Background: one sheet of the stator stack in a three-phase, four-pole motor. The stack is also the motor's outer wall.

- Stack length 62 mm, clamped between bells with 55 mm seats.
- Rotor 27 mm diameter, 1,800 rpm, so the field alternates at 60 Hz.
- Six coils, one per tooth, each 17 turns of 0.9 mm wire in five rows and four layers at 1 mm pitch, wound in place over 0.25 mm film.
- Three M3 tie screws pass on 23.5 mm radius at 60, 180 and 300° from a tooth's centre. Three 3.1 mm pegs of the end insulators enter on the same radius at 0, 120 and 240°.
- Peak torque 1 N m.
- Sheets must line up by eye or fixture when stacked.
- 248,000 sheets a year.

An alternating field needs thin, insulated sheet, so I take 0.5 mm M400-50A with bonding varnish on both faces; 124 make the 62 mm. At 248,000 a year a progressive die is the obvious tool.

The outside is 54.9 mm, to drop into the seats, and the 28 mm bore leaves a 0.5 mm air gap. Teeth are 6.5 mm wide. Between shoe and yoke each has 5.6 mm of height, which holds five rows of wire and the film. Slot mouths of 2.4 mm let the wire in.

Over the slots the yoke is 3.3 mm at its thinnest, about half a tooth, because a tooth's flux parts two ways. All six 3.4 mm holes stand behind teeth, where the iron is deepest, and serve screws and pegs alike. One small notch in the rim, over a slot, lines the sheets up.

The model, in FreeCAD:

```python
"""Lamination. Fully annealed M400-50A electrical steel, with insulating bonding varnish on both faces."""

import math
import FreeCAD as App
import Part
from FreeCAD import Vector

STACK_D = 55
CLEAR = {2: 2.2, 2.5: 2.7, 3: 3.4, 4: 4.5}
BOLT_R = 23.5  # circle of the tie screws and pegs
SHEET_T = 0.5
SLOTS, STATOR_BORE, TOOTH_W, SHOE_R, YOKE_R, SLOT_MOUTH = 6, 28, 6.5, 15.2, 20.8, 2.4
SLOT_CORNER, YOKE_CORNER, STACK_PLAY = 0.5, 2, 0.1
INDEX_D, INDEX_ANGLE = 1, 30  # notch that lines the sheets up

Z = Vector(0, 0, 1)


def polar(r, angle):
    return r * math.cos(math.radians(angle)), r * math.sin(math.radians(angle))


HALF_SLOT = 180 / SLOTS


def across_slot(point):
    """A point (along, beside) of the tooth at angle 0, seen from the middle of the slot that follows it."""
    turned = App.Rotation(Z, -HALF_SLOT).multVec(Vector(*point, 0))
    return turned.x, turned.y


def both_sides(half):
    """Mirrors rows (x, y, ...) about the slot's middle, on which the last row lies."""
    return half + [(x, -y, *rest) for x, y, *rest in half[-2::-1]]


SLOT_FLANK = [across_slot((SHOE_R, TOOTH_W / 2)), across_slot((YOKE_R, TOOTH_W / 2)), (YOKE_R / math.cos(math.radians(HALF_SLOT)), 0)]
SHOE_TIP = (SHOE_R - SLOT_MOUTH / 2 * math.sin(math.radians(HALF_SLOT))) / math.cos(math.radians(HALF_SLOT))
SLOT_OUTLINE = both_sides([(STATOR_BORE / 2 - 1, -SLOT_MOUTH / 2, 0), (SHOE_TIP, -SLOT_MOUTH / 2, SLOT_CORNER),
                           (*SLOT_FLANK[0], SLOT_CORNER), (*SLOT_FLANK[1], SLOT_CORNER), (*SLOT_FLANK[2], YOKE_CORNER)])

points = [Vector(x, y, 0) for x, y, _ in SLOT_OUTLINE]
slot = Part.Face(Part.makePolygon(points + points[:1])).extrude(Z * SHEET_T)
for radius in (SLOT_CORNER, YOKE_CORNER):
    corners = [Vector(x, y, SHEET_T / 2) for x, y, r in SLOT_OUTLINE if r == radius]
    slot = slot.makeFillet(radius, [e for e in slot.Edges
                                    if any(e.CenterOfMass.distanceToPoint(c) < 1e-4 for c in corners)])

sheet = Part.makeCylinder((STACK_D - STACK_PLAY) / 2, SHEET_T)
sheet = sheet.cut(Part.makeCylinder(STATOR_BORE / 2, SHEET_T))
sheet.rotate(Vector(), Z, INDEX_ANGLE)  # the seams fall in the notch and a slot mouth

cuts = [Part.makeCylinder(INDEX_D / 2, SHEET_T, Vector(*polar(STACK_D / 2, INDEX_ANGLE), 0))]
for i in range(SLOTS):
    angle = i * 360 / SLOTS
    cuts.append(slot.rotated(Vector(), Z, HALF_SLOT + angle))
    cuts.append(Part.makeCylinder(CLEAR[3] / 2, SHEET_T, Vector(*polar(BOLT_R, angle), 0)))

result = sheet.cut(cuts)
Part.show(result)
```
